Between the copper wires and the steel of a motor core, every slot needs an insulating lining; with 18 slots a motor, that makes 27,000 a year. The core is 25 mm long, and seen from the shaft axis each slot begins at radius 18.5 mm, 3.3 mm wide, opens out between parallel-sided teeth and ends in a round bottom of 2.85 mm radius centred at 25.6 mm. The winding runs from a 120 V amplifier at an estimated 105 °C, with a cut-out at 130 °C; a closing wedge slides in with the coils, its legs inside the lining from radius 19.5 to 22.5 mm, and varnish then fixes everything.

The lining must insulate up to the 130 °C cut-out and take little room from the copper. Polyester film of 0.25 mm does both. Blanks are cut on a steel-rule die, a cheap tool, and formed hot over a mandrel, so that they keep the slot's shape while the coils are drawn in.

The section is a U that follows the slot walls and the round bottom. It is open toward the shaft, where the wires enter. Its edges stop at radius 18.7 mm, 0.2 mm short of the tooth tips. This covers the whole depth that the wedge's legs overlap, so no wire can find a gap between the two.

The liner is 29 mm long and stands 2 mm out of the core at each end. There the wires bend over the sharp edges of the end sheets, and the surface path to steel needs length.

The part in CadQuery (millimetres):

```python
"""Slot liner."""

import math
import cadquery as cq

SHEETS = 50
SHEET_T = 0.5
STACK = SHEETS * SHEET_T
SLOTS = 18
TOOTH = 3.2
SLOT_FROM = 18.5
SLOT_CENTRE = 25.6
SLOT_LEAN = 180 / SLOTS
SLOT_R = SLOT_CENTRE * math.sin(math.radians(SLOT_LEAN)) - TOOTH / 2
LINER_T, LINER_FROM, LINER_OVERHANG = 0.25, 18.7, 2  # film thickness, radius at which the edges stop, length past the core at each end


def polar(radius, angle):
    return radius * math.cos(math.radians(angle)), radius * math.sin(math.radians(angle))


def slot_side(x, inset=0):
    """Half the width of a slot at x along its middle, less an inset."""
    lean = math.radians(SLOT_LEAN)
    return x * math.tan(lean) - (TOOTH / 2 + inset) / math.cos(lean)


def slot_shape(start, inset=0):
    """A slot along +x, between parallel-sided teeth, from start to its round bottom."""
    x, y = polar(SLOT_R - inset, 90 + SLOT_LEAN)
    near, far = (start, slot_side(start, inset)), (SLOT_CENTRE + x, y)
    return (
        cq.Workplane("XY")
        .moveTo(*far)
        .lineTo(*near)
        .lineTo(near[0], -near[1])
        .lineTo(far[0], -far[1])
        .threePointArc((SLOT_CENTRE + SLOT_R - inset, 0), far)
        .close()
    )


LINER_L = STACK + 2 * LINER_OVERHANG

result = (
    slot_shape(LINER_FROM)
    .extrude(LINER_L)
    .cut(slot_shape(SLOT_FROM, LINER_T).extrude(LINER_L))
)
```
